Datum: the middle of the landing arch's left foot, at the level where it rests, 7.9 mm above the table.

A toy helicopter stands on two skids; this is the left one. A child pushes it on the arch from below.

- The arch's foot reaches 7.5 mm down. It has a middle blade 1.4 mm thick and 9 mm long, and a springy finger 4.5 mm wide at each end, 20 mm over all.
- Each finger has a barb that faces outward, 0.55 mm proud, with its catching face 5.6 mm down.
- Each finger is 1.1 mm thick at its root, and flush there with the blade's outer face.
- Above the foot the arch's wall is 1.5 mm thick. Its outside starts flush with the blade's outer face and curves inward on a radius of 39 mm, whose centre lies 5.1 mm below the datum. On its inside two ribs 1.4 mm deep stand 11.5 mm fore and aft of the datum.
- Load: 20 N down through the foot.
- The toy's centre of mass lies about 22 mm aft of the datum and less than 118 mm above the table. It must not tip on a 10 degree slope.
- Longest size: 150 mm.
- Yearly: 100,000.

On the slope the centre of mass can shift by 118 × tan 10° = 21 mm, so the skid must bear more than 43 mm aft of the foot. I run it 69 mm aft and 31.5 mm forward before the nose turns up, 134 mm in all.

It is an 8.2 mm ABS rod, injection moulded. A groove 3.8 mm wide cores it from below and leaves walls of a little over 2 mm, which avoids sinks along the rod. Beside the seat's slot the plastic is about 3.5 mm thick, and may sink slightly. It stands on two narrow flats beside the groove.

The seat is a block 24 mm long with a slot 5.5 mm deep. The slot grips the blade by 0.1 mm but leaves the fingers free, so they can spring. The barbs then catch under the seat, inside the groove, with 0.1 mm to spare, and the foot's tip stays 0.4 mm off the table. A cheek and a fin on the inner side back the arch.

CAD program (CadQuery, mm):

```python
"""Left skid. The origin lies on the rod's axis, in the middle of the seat, 4.4 mm below the brief's datum; z is up, the nose is toward -y, the outer side toward +x."""

import math
import cadquery as cq

draft = 0.6  # degrees, on ribs, bosses and bores
play = 0.1  # a side, round what is only laid in
tight = 0.1  # across a push fit, which grips only on flats or short lands, so that a thumb closes it
lead_in = 0.3
rib = 1.0
tongue = (1.4, 20, 7.5)
tongue_finger = 4.5
tongue_slit = 1
skid_d = 8.2
skid_aft, skid_fore = 69, 31.5
skid_bend, skid_tip_rise, skid_tip_tilt = 33, 18.5, 11
skid_groove, skid_groove_top = 3.8, 1.8
seat, seat_rib = (6.6, 24, 4.4), 1.2
seat_fin, seat_cheek, seat_ledge, seat_round = 6.5, (2.2, 2.5), 1.6, 2
seat_depth = 5.5  # of the slot for the arch's tongue
skid_z = 3.5  # it stands on two narrow flats beside the groove


def drafted_box(length, width, z0, z1, at=(0, 0), taper=1):
    """Length by width at z0, narrowing toward z1."""
    return cq.Workplane("XY", origin=(at[0], at[1], z0)).rect(length, width).extrude(z1 - z0, taper=taper)


blade_length = tongue[1] - 2 * (tongue_finger + tongue_slit)
skid_tip_angle = math.degrees(math.acos(1 - skid_tip_rise / skid_bend))
tilt = math.radians(skid_tip_tilt)
skid_tip = cq.Plane(
    origin=(0, -skid_fore - skid_bend * math.sin(math.radians(skid_tip_angle)), skid_tip_rise),
    xDir=(1, 0, 0),
    normal=(0, -math.sin(tilt), math.cos(tilt)),
)


def skid_path(turn):
    """Along the rod from its rear end, and up the nose through turn degrees."""
    middle, end = [
        (-skid_fore - skid_bend * math.sin(a), skid_bend * (1 - math.cos(a)))
        for a in (math.radians(turn / 2), math.radians(turn))
    ]
    return cq.Workplane("YZ").moveTo(skid_aft, 0).lineTo(-skid_fore, 0).threePointArc(middle, end).wire()


def skid_channel():
    """The groove that cores the skid out from below, and runs up its nose."""
    w, top, cant = skid_groove / 2, skid_groove_top, 0.05
    groove = (
        cq.Workplane("XZ", origin=(0, skid_aft, 0))
        .polyline([
            (-w - 2 * cant, -skid_z - 2),
            (w + 2 * cant, -skid_z - 2),
            (w - cant * (skid_z + top), top),
            (cant * (skid_z + top) - w, top),
        ])
        .close()
        .sweep(skid_path(skid_tip_angle - 4.5))
    )
    rear = cq.Plane(origin=(0, skid_aft - 2.6, 0), xDir=(1, 0, 0), normal=(0, 1, cant))
    return groove.cut(cq.Workplane(rear).rect(30, 30).extrude(10))


def seat_slot():
    """The slot for the arch's tongue, with a lead-in. It grips the blade, and leaves the fingers free"""
    top, foot, relief = seat[2], seat[2] - seat_depth, (tongue[1] - blade_length) / 2
    slot = drafted_box(tongue[0] - tight, tongue[1], top, foot, taper=draft)
    for way in (1, -1):
        at = (-play / 2, way * (tongue[1] / 2 + play - relief / 2))
        slot = slot.union(drafted_box(tongue[0] + 4 * play, relief, top, foot, at, draft))
    return slot.union(
        drafted_box(tongue[0] + 2 * lead_in, tongue[1] + 2 * play + 2 * lead_in, top, top - 0.5, taper=45)
    )


def make_left_skid():
    r = skid_d / 2
    rod = (
        cq.Workplane(cq.Plane(origin=(0, skid_aft, 0), xDir=(0, 0, -1), normal=(0, -1, 0)))
        .circle(r)
        .sweep(skid_path(skid_tip_angle + 8))
        .cut(cq.Workplane(skid_tip).rect(40, 40).extrude(20))
    )
    rod = rod.faces(">Z").edges().fillet(0.5)
    rod = rod.faces(">Y").edges().fillet(2)
    rod = rod.cut(cq.Workplane("XY", origin=(0, 0, -skid_z)).rect(20, 200).extrude(-5))
    # The oval in its tip
    rod = rod.cut(cq.Workplane(skid_tip).slot2D(5.4, 3.2, 90).extrude(-0.3, taper=10))

    # the seat, rounded on its outer side
    block = drafted_box(seat[0] + 0.4, seat[1], 0, seat[2], taper=2.5)
    block = block.edges(">Z").edges(">X").fillet(seat_round - 0.5)

    # an arched rib across each of its ends
    collar = drafted_box(skid_d + 0.6, seat_rib + 0.3, 0, seat[2], taper=2)
    collar = collar.edges(">Z").edges("|Y").fillet(seat_round)

    skid = (
        rod.union(block)
        .union(collar.translate((0, seat[1] / 2, 0)))
        .union(collar.translate((0, -seat[1] / 2, 0)))
    )

    # On the inner side a ledge, and a cheek and a fin that back the arch
    ledge = drafted_box(2, seat[1], 0, seat_ledge, (0.85 - r, 0), 2)
    cheek = drafted_box(
        seat_cheek[0], tongue[1] + 0.6, seat[2], seat[2] + seat_cheek[1],
        (seat_cheek[0] / 2 - seat[0] / 2 + 0.05, 0), 6,
    )
    fin = (
        cq.Workplane("XY")
        .moveTo(-r / 2 - 0.65, 0)
        .rect(r - 0.7, rib + 0.25)
        .workplane(offset=seat[2])
        .moveTo(-r / 2 - 0.65, 0)
        .rect(r - 0.9, rib + 0.15)
        .workplane(offset=seat_fin)
        .moveTo(-r + 0.45, 0)
        .rect(rib, rib)
        .loft(ruled=True)
    )
    skid = skid.union(ledge).union(cheek).union(fin).cut(skid_channel())

    # Under the seat the groove is shallower, so that the slot is deep; the barbs catch under this deck
    skid = skid.union(drafted_box(skid_groove + 1, tongue[1] + 3, skid_groove_top, seat[2] - seat_depth))
    return skid.cut(seat_slot())


result = make_left_skid()
```
